- This tube is the inner length of a spraying drone's arm, from the hub to a folding joint.
- Datum: its inner end, x outward along the axis, z up.
- Hub clamp: bored 30.1 mm, grips x = 0 to 46 against a shoulder at x = 0. An M3 keeper screw enters from above at x = 8.
- Folding joint: a socket bored 30.2 mm covers x = 225 to 263, where the tube stops. M3 screws enter from both sides at x = 235 and 256.
- Load: 117 N upward at x = 636, at full thrust; 41 N in hover.
- Motor leads run inside, with a plug that needs a 19 mm passage.
- Wet with spray; every gram counts.
- 1,500 a year.

The sockets set 30 mm outside diameter and 263 mm length; the wall is mine. Bending peaks at the clamp's mouth: 117 × 590 = 69 N m. A 2 mm wall gives 1,155 mm³ and 60 MPa. With 1 mm it would be 108 MPa, too close to what phenolic laminate bears. The 26 mm bore passes the plug.

Phenolic tube is about half the weight of aluminium and needs only sawing and a drilling jig. It is soft, though. Between clamp and joint it bends by 58,600 × 179 / (7,000 × 17,300) = 0.087 rad, or 5°, at full thrust. I accept that only for ground trials; loaded flight needs a stiffer laminate in the same size.

All holes are 3.2 mm. The joint's four lie on the sides, where lift causes no bending stress, and the keeper's lies inside the clamp.

The part in CadQuery (millimetres):

```python
"""Inner tube."""

import cadquery as cq

PEG_HOLE = 3.2
FOLD_R = 340
TUBE_D, TUBE_WALL = 30, 2
CLAMP_RS = (74, 108)
INNER_TUBE_R = 66
FORK_SEAT = -11
FORK_SCREW_XS = (-39, -18)
INNER_TUBE_L = FOLD_R + FORK_SEAT - INNER_TUBE_R

fork_holes = (
    cq.Workplane("XZ")
    .pushPoints([(FOLD_R + x - INNER_TUBE_R, 0) for x in FORK_SCREW_XS])
    .circle(PEG_HOLE / 2)
    .extrude(TUBE_D, both=True)
)
clamp_hole = (
    cq.Workplane("XY")
    .center(CLAMP_RS[0] - INNER_TUBE_R, 0)
    .circle(PEG_HOLE / 2)
    .extrude(TUBE_D)
)

tube = (
    cq.Workplane("YZ")
    .circle(TUBE_D / 2)
    .circle(TUBE_D / 2 - TUBE_WALL)
    .extrude(INNER_TUBE_L)
    .cut(fork_holes)
    .cut(clamp_hole)
)

result = tube
```
